- Carries the idler of a rubber track and lets it slide along the hull's side to tension the track and give way to stones.
- Datum: the idler's axis, x the way the track pulls; depth inward from the hull plate's outer face.
- Hull plate: 12 thick, with a slot from x = -57 to 65, 70.6 high. Travel: 12 against the track's pull, 20 with it.
- Outside, a shoe reaches x = 170, its back 3.3 off the plate, over 1 mm of shims. 3 mm plastic liners lie on both faces of the plate, with 0.6 play in all.
- Axle shank: 50 diameter, to 60 deep, drawn in by an M16 screw from inside.
- Spring: 84 outside, 16 wire, pushing at x = 60, 56 deep, with 8 to 13.5 kN.
- Track pull: up to 22 kN, 145 outside the plate.
- Mud and grit. 40 a year.

Pull and spring act on opposite sides of the hull plate, so the slider mainly resists being twisted in its slot. At full recoil the couple is about 13.5 × 0.201 + 8.5 × 0.151 = 4.0 kNm. A tail to x = -170, opposite the shoe's reach, spreads the contacts over 340 mm and holds them to 12 kN.

It is one piece of C45, sawn from bar and milled. The body is 230 x 100 x 80 mm. A 90 x 70 mm tongue fills the slot with 0.3 mm above and below, and has exactly the 32 mm of travel. The spring's coil, 68 mm at its middle, bears on the flat 100 x 80 mm end.

The 50 mm socket ends 1.7 mm beyond the shank. The screw therefore clamps axle, shoe and shims against the tongue instead of bottoming. A 17.5 mm hole through the remaining 34 mm takes that screw.

The part in CadQuery (millimetres):

```python
"""Idler slider. z = 0 under the shoe; the tongue runs in the hull's slot."""

import cadquery as cq

CLEAR = {3: 3.4, 4: 4.5, 5: 5.5, 6: 6.6, 8: 9, 10: 11, 12: 13.5, 16: 17.5}  # ISO 273 medium holes
LEAD = 0.8  # lead-in chamfer of seats and spigots
HULL_T = 12
IDLER_SHANK = 50
IDLER_SOCKET = 60
SLIDER = (-170, 60, 100, 80)
TONGUE = (90, 70)
LINER_T = 3
SLIDE_PLAY = 0.6
SHIM_T, SHIMS = 0.5, 2  # none to four shims are fitted under the shoe, for 0.3 to 0.8 of play on the hull's side as welded and painted
SLIDER_NECK = HULL_T + 2 * LINER_T + SLIDE_PLAY

x0, x1, high, thick = SLIDER
tongue = (
    cq.Workplane("XY", origin=(0, 0, -SLIDER_NECK))
    .rect(*TONGUE)
    .extrude(SLIDER_NECK - SHIMS * SHIM_T)
    .edges("|Z")
    .fillet(5)
)
slider = (
    cq.Workplane("XY", origin=((x0 + x1) / 2, 0, -SLIDER_NECK))
    .rect(x1 - x0, high)
    .extrude(-thick)
    .union(tongue)
    .faces(">Z")
    .workplane(origin=(0, 0, 0))
    .cboreHole(CLEAR[16], IDLER_SHANK, IDLER_SOCKET + LINER_T + 1)
    .faces(">Z")
    .edges(cq.selectors.RadiusNthSelector(-1))
    .chamfer(LEAD)
)

result = slider
```
